We need the metal thread for each end of a cast epoxy insulator that carries a 10 kV terminal. With two in each of three insulators, that is 1,800 a year.

The insulator is 145 mm long between its contact faces and has a core of 56 mm diameter. The inserts lie on its axis, one at each end, with the resin cast round them. At least 60 mm of resin must remain between them, because a 75 kV impulse stands across it.

An M10 bolt enters each insert, 17 mm deep at the foot and 17.5 mm at the head. It is tightened to 20 N m, which pulls with about 10 kN. At the foot that pull passes through the resin to the bracket. The hole in the bracket is 13.5 mm.

No resin may reach the thread during casting. The insulator warms and cools with the load.

The insert must hold 10 kN in resin without disturbing the electric field at its buried end. It is turned from brass bar, which cuts freely and whose growth with heat is nearer to epoxy's than steel's.

It is 20 mm in diameter and 40 long. Two of them leave over 60 mm of resin in the insulator. The bolt's pull spreads over about π × 20 × 36 = 2260 mm², or 4.4 MPa, and a groove 4 mm wide and 1.5 deep at half length helps to hold the insert in should the bond let go. The 20 N m of tightening puts only 20,000/(2π × 10² × 36) = 0.9 MPa on the same surface.

On a smooth insert, though, only the bond would keep it from turning. So it has a diamond knurl of 1 mm pitch, 15 mm long, between the groove and 3 mm of smooth brass at the face, on which the mould seals. Should the bond let go, the tightening then puts 20,000/(2π × 10² × 15) = 2.1 MPa on the resin in the knurl, and the pull puts 10,000/(π × 20 × 19) = 8.4 MPa on that in knurl and groove. The groove alone would take 40 MPa, which is close to the resin's strength.

The M10 thread is 20 mm deep, at least 2.5 mm more than either bolt needs. The hole is blind, with 16 mm of solid brass behind it, so resin can't enter from the back. The buried edge is rounded to 2 mm, since a sharp one would concentrate the field.

The part in build123d (millimetres):

```python
"""HV insulator insert."""

import math
from build123d import *

HANGING = (Align.CENTER, Align.CENTER, Align.MAX)
TAP_DRILL, TAP_RUNOUT = {4: 3.3, 8: 6.8, 10: 8.5, 12: 10.2, 16: 14}, {10: 2.5, 12: 3}
EDGE_BREAK, DRILL_ANGLE, MOUTH_CHAMFER = 0.5, 140, 0.25
DRILL_POINT = 1 / math.tan(math.radians(DRILL_ANGLE / 2))  # of the drill's radius
INSERT_THREAD = 20
INSERT_EDGE_R = 2
KEY_GROOVE_W, KEY_GROOVE_DEPTH = 4, 1.5
KNURL_FROM, KNURL_PITCH, KNURL_ROWS, KNURL_TEETH = 3, 1, 15, 54  # diamond knurl, from the face to the groove
KNURL_DEPTH, KNURL_TOOTH = 0.5, 0.4  # between its rows, and between the teeth of a row
SOCKET_D = 20
HV_SOCKET_L = 40


def tube(bore, outside, length):
    with BuildPart() as piece:
        with BuildSketch():
            Circle(outside / 2)
            Circle(bore / 2, mode=Mode.SUBTRACT)
        extrude(amount=length)
    return piece.part


def blind_hole(d, depth):
    """What a drill takes out under z = 0; depth is that of the full diameter."""
    with BuildPart() as hole:
        with BuildSketch(Plane.XZ):
            Polygon((0, 0), (0, -depth - DRILL_POINT * d / 2), (d / 2, -depth), (d / 2, 0), align=None)
        revolve(axis=Axis.Z)
    return hole.part


def blind_thread(d, depth):
    """A tapped hole under z = 0, countersunk, with the tap drill running on past the thread."""
    with BuildPart() as hole:
        add(blind_hole(TAP_DRILL[d], depth + TAP_RUNOUT[d]))
        Cylinder(d / 2, depth, align=HANGING)
        Cone(d / 2, d / 2 + MOUTH_CHAMFER, MOUTH_CHAMFER, align=HANGING)
    return hole.part


def grooved_plug(diameter, length):
    """The outside of an insert, face on z = 0. The resin keys into its groove, and the buried end is rounded against the field."""
    with BuildPart() as plug:
        Cylinder(diameter / 2, length, align=HANGING)
        chamfer(plug.edges().sort_by(Axis.Z)[-1], EDGE_BREAK)
        fillet(plug.edges().sort_by(Axis.Z)[0], INSERT_EDGE_R)
        with Locations((0, 0, -(length + KEY_GROOVE_W) / 2)):
            add(tube(diameter - 2 * KEY_GROOVE_DEPTH, diameter, KEY_GROOVE_W), mode=Mode.SUBTRACT)
    return plug.part


def knurl_row(diameter):
    """One row of the diamond knurl's points, drawn as a toothed disc."""
    corners = [(diameter / 2 - k % 2 * KNURL_TOOTH, k * math.pi / KNURL_TEETH) for k in range(2 * KNURL_TEETH)]
    with BuildPart() as row:
        with BuildSketch():
            Polygon(*[(r * math.cos(a), r * math.sin(a)) for r, a in corners], align=None)
        extrude(amount=KNURL_PITCH / 2)
    return row.part


length = HV_SOCKET_L
thread = INSERT_THREAD

with BuildPart() as piece:
    add(grooved_plug(SOCKET_D, length))
    # The knurl's points stand no higher than the smooth brass, and each row is half a tooth on from the last
    with Locations((0, 0, -KNURL_FROM - KNURL_ROWS * KNURL_PITCH)):
        add(tube(SOCKET_D - 2 * KNURL_DEPTH, SOCKET_D, KNURL_ROWS * KNURL_PITCH), mode=Mode.SUBTRACT)
    with Locations([Pos(0, 0, -KNURL_FROM - (k + 0.75) * KNURL_PITCH) * Rot(0, 0, k * 180 / KNURL_TEETH) for k in range(KNURL_ROWS)]):
        add(knurl_row(SOCKET_D))
    add(blind_thread(10, thread), mode=Mode.SUBTRACT)

result = piece.part
```
